- A slider runs under a long, thin aluminium cover that is fixed only at its ends. This part rides on the slider and keeps the cover from sagging onto it or lifting.
- Datum: the axis's centre line and base. One part sits on each side.
- It stands on a ridge whose top is 55.5 mm up, from 20 to 28.5 mm out, with an M3 thread at 24.2 mm.
- The cover's inside is 61 mm up at 25 mm out and falls evenly to 58.3 mm at 41 mm. Its lower lip starts at 30.5 mm out, with its upper face at 50.5 mm.
- Along the travel there is 23 mm free between other parts on the ridge.
- A belt's edge runs 12.5 mm out.
- It carries about 5 N while sliding at up to 1.9 m/s, dry.
- 2,000 a year.

At 5 N the load is trivial. What counts is dry sliding on anodised aluminium at up to 1.9 m/s, so I mill the pad from acetal, which needs no grease.

The pad sits on the ridge and steps down beside it, into the groove between the cover's roof and lip. Its top at 58.7 mm leaves about 0.4 mm under the sloping roof at the outer edge, where the cover comes to rest if it sags. Its lower face at 51 mm stays 0.5 mm above the lip and stops the cover from lifting further. In normal running it can pass without touching.

It reaches from 19 to 37 mm out and is 12 mm long. The top edges have 0.5 mm chamfers so that they don't dig in. The M3 screw's head lies in a 1.8 mm deep counterbore: a button head of 1.65 mm stays below the face that carries the cover.

The model, in build123d:

```python
"""Cover pad."""

from build123d import *

CLEAR = {3: 3.4, 4: 4.5, 5: 5.5}
LEAD_IN = 0.5
PAD_L = 12
PAD_TOP = 58.7
PAD_LOW = 51
PAD_IN = 19
PAD_STEP = 28.8
PAD_OUT = 37
PAD_SINK_D, PAD_SINK = 6.2, 1.8  # the screw's head stays under the face that carries the cover
STAY_Z = 55.5
STAY_SLOTS = (48.4, 16)
DOWN = (Align.CENTER, Align.CENTER, Align.MAX)
SIDES = (-1, 1)
PAD_SCREWS = [(s * STAY_SLOTS[0] / 2, 0) for s in SIDES]


def bore(d, depth):
    Cylinder(d / 2, depth, align=DOWN, mode=Mode.SUBTRACT)


with BuildPart() as pad:
    with BuildSketch(Plane.XZ):
        Polygon((PAD_IN, STAY_Z), (PAD_STEP, STAY_Z), (PAD_STEP, PAD_LOW), (PAD_OUT, PAD_LOW), (PAD_OUT, PAD_TOP), (PAD_IN, PAD_TOP), align=None)
    extrude(amount=PAD_L / 2, both=True)
    chamfer(pad.faces().sort_by(Axis.Z)[-1].edges(), LEAD_IN)
    with Locations((*PAD_SCREWS[1], PAD_TOP)):
        bore(CLEAR[3], PAD_TOP - STAY_Z)
        bore(PAD_SINK_D, PAD_SINK)

result = pad.part
```
